- Reaches from the centre plate of a welded bench frame to a rubber mount and a lifting point. Four form a cross.
- Datum: the frame's centre, along the arm's middle line.
- The centre plate's edge is at 300 mm; the arm is welded to it with flush undersides.
- A steel rib 12 mm thick is welded upright on top, from 310 to 995 mm.
- A steel keel 12 mm thick and 70 mm deep is welded upright underneath, along the middle line. It runs under the centre plate and on under the arm to 480 mm.
- The rubber mount below is centred at 1,004 mm. Its top is 110 mm across, with M10 threads 36 mm to either side of the line.
- A swivel hoist ring with an M12 bolt, 14 mm long under its base, stands at 1,038 mm.
- Loads: 1.4 kN up from the mount; 2.7 kN up at the ring if two of four slings carry 550 kg.
- Eight a year.

The rib stiffens most of the arm. The keel carries the bending over the 10 mm between the centre plate and the rib, where the arm alone would see up to 2,700 × 738 / (110 × 15² / 6) = 483 MPa and yield. So the plate's thickness is settled by the free end beyond the rib, where the hoist ring pulls. At the rib's end the stress is 2,700 × 43 / (110 × 15² / 6) = 28 MPa, and it is the same across the two mount holes. 15 mm is chosen for the ring's thread: its 14 mm bolt engages fully and doesn't reach through.

The arm is 110 mm wide, like the mount's top, so the cup is covered and 13.5 mm of metal remains outside each 11 mm hole. The end is a half circle about 1,018 mm, which puts 35 mm of plate beyond the ring's centre and leaves no corner to walk into.

It is laser-cut from S235, which welds readily. The mount holes and the M12 thread are made after welding, because heat from the long rib weld shifts and bows the plate.

The model, in CadQuery:

```python
"""Cradle arm."""

import math
import cadquery as cq

CLEAR = {2: 2.4, 3: 3.4, 4: 4.5, 5: 5.5, 6: 6.6, 8: 9, 10: 11, 12: 13.5}
MOUNT_X = 710
MOUNT_BOLTS = [(0, -36, 0), (0, 36, 0)]
MOUNT_R = MOUNT_X * math.sqrt(2)
CRADLE_PLATE = 600
ARM_WIDTH, ARM_THICK, ARM_EYE = 110, 15, 1038

result = (
    cq.Workplane("XY")
    .moveTo(CRADLE_PLATE / 2, -ARM_WIDTH / 2)
    .lineTo(ARM_EYE - 20, -ARM_WIDTH / 2)
    .threePointArc((ARM_EYE - 20 + ARM_WIDTH / 2, 0), (ARM_EYE - 20, ARM_WIDTH / 2))
    .lineTo(CRADLE_PLATE / 2, ARM_WIDTH / 2)
    .close()
    .extrude(ARM_THICK)
    .faces(">Z")
    .workplane(origin=(MOUNT_R, 0, 0))
    .pushPoints(MOUNT_BOLTS)
    .hole(CLEAR[10])
    .faces(">Z")
    .workplane(origin=(ARM_EYE, 0, 0))
    .hole(12)
)
```
